In the middle of an electric drone, four posts carry a live busbar stack of about 5 kg above an aluminium floor. The lower busbar's underside is 69 mm above the floor and stands at up to 75.6 V. An M5x20 screw comes up through 8 mm of plate at the foot, and an M5x14 comes down through a 3 mm busbar and a 0.5 mm washer at the top. A hard landing at 6 g puts about 74 N on each post; the bay can be damp and the aircraft works near fires, so nothing here may feed a flame, and 200 are needed a year.

The post must insulate, stay stiff when warm, and not feed a flame. Phenolic rod does the first two and turns well, with no mould. It chars and doesn't melt, but common grades still burn slowly, so a flame-retardant grade must be ordered.

Its length is the 69 mm between floor and busbar. At 20 mm across, 74 N is only about 0.25 MPa over the section, and there are 7.5 mm of wall around the M5 threads.

Each end has a blind thread 14 mm deep. The foot screw uses 12 mm and the top one 10.5 mm, a long grip for a material weaker than metal. Each pilot hole runs 2.4 mm on, which still leaves 36 mm of solid phenolic between the two, so the screws can never meet and bridge busbar and floor. Both ends are chamfered by 0.5 mm.

The model, in FreeCAD:

```python
"""Insulator."""

import FreeCAD as App
import Part
from FreeCAD import Vector

FRAME_GAP = 180
PITCH = {2.5: 0.45, 3: 0.5, 4: 0.7, 5: 0.8, 6: 1, 8: 1.25}
LEAD_IN = 0.5
BUS_T = 3
BUS_GAP = 36
INSULATOR_D = 20
INSULATOR_THREAD = 14
INSULATOR_L = FRAME_GAP / 2 - BUS_GAP / 2 - BUS_T
UP = Vector(0, 0, 1)
DOWN = Vector(0, 0, -1)


def blind(point, along, d, depth):
    """A blind tapped hole; under the thread the pilot runs three pitches on."""
    thread = Part.makeCylinder(d / 2, depth, point, along)
    pilot = Part.makeCylinder((d - PITCH[d]) / 2, depth + 3 * PITCH[d], point, along)
    return [thread, pilot]


insulator = Part.makeCylinder(INSULATOR_D / 2, INSULATOR_L)
rims = [e for e in insulator.Edges if isinstance(e.Curve, Part.Circle)]
insulator = insulator.makeChamfer(LEAD_IN, rims)
for hole in blind(Vector(0, 0, 0), UP, 5, INSULATOR_THREAD) + blind(Vector(0, 0, INSULATOR_L), DOWN, 5, INSULATOR_THREAD):
    insulator = insulator.cut(hole)

result = insulator
Part.show(result)
```
